A slot die is two ground steel halves bolted face to face. The shim between them makes the slot: its thickness is the slot's, and its opening sets the coated width, 160 mm.

Measure down from the die's top edge and sideways from its middle. The halves are 190 mm long, and their lips are 84.65 mm down. Ink enters along a manifold 160 mm long, 32 to 42 mm down, and flows from there to the lips. In a row 19 mm down are four M8 screws, at ±27 and ±81 mm, and two 6 mm dowels, at ±54 mm. Two M6 jack screws in one half, 10 mm down at ±41 mm, push the halves apart for cleaning.

The ink is solvent-based, about 10 mPa s and as dense as water. The thinnest coat needs 3.2 mL/min, and even then the slot must stay full and not run empty by itself. The die is heated to 100 °C and opened for cleaning. We use 24 shims a year.

Thickness is the real choice, and it follows from the thinnest coat. In a slot of 0.1 mm the ink loses 12 x 0.01 Pa s x 5.3e-8 m³/s x 0.043 m / (0.16 m x (0.0001 m)³) = 1700 Pa. The ink's own head over those 43 mm is 420 Pa, so it cannot run out faster than it is fed. At 0.2 mm the loss would be an eighth, 210 Pa, and the slot would drain.

The shim is stainless 304 foil, which solvent and heat leave alone. It is wire-cut in a stack between cover plates, which keeps the edges free of burrs that would hold the halves apart.

- **Opening:** 160 mm wide and open at the lips. It ends level with the manifold's upper edge, so no ink stands above it.
- **Legs:** 15 mm wide, down to the lips, to seal the slot's ends.
- **Holes:** 8.5 mm for the screws. Those for the dowels are 6.1 mm, so they place the opening.
- **Holes for the jack screws:** two of 7 mm, 10 mm down at ±41 mm, so the screws bear on the other half. Without them they would press and turn on the foil, and the dents would hold the halves apart when it is used again.

The model, in build123d:

```python
"""Die shim. Z points up: the die's top edge is at Z = 125 and its lips at Z = 40.35. Its middle is at Y = 280."""

from build123d import *

WEB_Y = 280
WEB_T = 0.2
ROLLER_D = 80
DIE_L = 190
DIE_TOP = 125
COAT_W = 160
COAT_GAP = 0.15
SHIM_T = 0.1  # ink of 10 mPa s at 3.2 mL/min drops 1700 Pa in the slot, four times its own head
LIP_Z = ROLLER_D / 2 + WEB_T + COAT_GAP
MANIFOLD_Z = 88
DIE_0, DIE_1 = WEB_Y - DIE_L / 2, WEB_Y + DIE_L / 2
DIE_ROW = 106
DIE_BOLTS, DIE_MOUNTS, DIE_DOWELS = ([(WEB_Y + s * y, DIE_ROW) for s in (-1, 1)] for y in (27, 81, 54))
DOWEL_D = 6
DIE_JACKS = [(WEB_Y + y, 115) for y in (-41, 41)]  # screws M6 part the halves for cleaning
MANIFOLD_D = 10
X, Y, Z = Vector(1, 0, 0), Vector(0, 1, 0), Vector(0, 0, 1)
CUT = Mode.SUBTRACT


def rect(u0, u1, v0, v1, radius=0):
    with BuildSketch(mode=Mode.PRIVATE) as sketch:
        with Locations(((u0 + u1) / 2, (v0 + v1) / 2)):
            if radius:
                RectangleRounded(abs(u1 - u0), abs(v1 - v0), radius)
            else:
                Rectangle(abs(u1 - u0), abs(v1 - v0))
    return sketch.sketch


def discs(spots, d):
    with BuildSketch(mode=Mode.PRIVATE) as sketch:
        with Locations(*spots):
            Circle(d / 2)
    return sketch.sketch


def across(axis):
    return Plane.YZ if axis == X else Plane.XZ if axis == Y else Plane.XY


def prism(axis, sketch, start, end, mode=Mode.ADD):
    """Extrudes a sketch along an axis."""
    extrude(sketch.moved(Pos(axis * min(start, end)) * across(axis).location), abs(end - start), dir=axis, mode=mode)


def block(x0, x1, y0, y1, z0, z1, mode=Mode.ADD):
    prism(Z, rect(x0, x1, y0, y1), z0, z1, mode)


def holes(axis, spots, d, start, end):
    prism(axis, discs(spots, d), start, end, CUT)


with BuildPart() as shim:
    block(-SHIM_T / 2, SHIM_T / 2, DIE_0, DIE_1, LIP_Z, DIE_TOP)
    prism(X, rect(WEB_Y - COAT_W / 2, WEB_Y + COAT_W / 2, 0, MANIFOLD_Z + MANIFOLD_D / 2, MANIFOLD_D / 2), -1, 1, CUT)
    holes(X, DIE_BOLTS + DIE_MOUNTS, 8.5, -1, 1)
    holes(X, DIE_DOWELS, DOWEL_D + 0.1, -1, 1)
    holes(X, DIE_JACKS, 7, -1, 1)  # the jack screws bear on the other half, not on the foil

result = shim.part
```
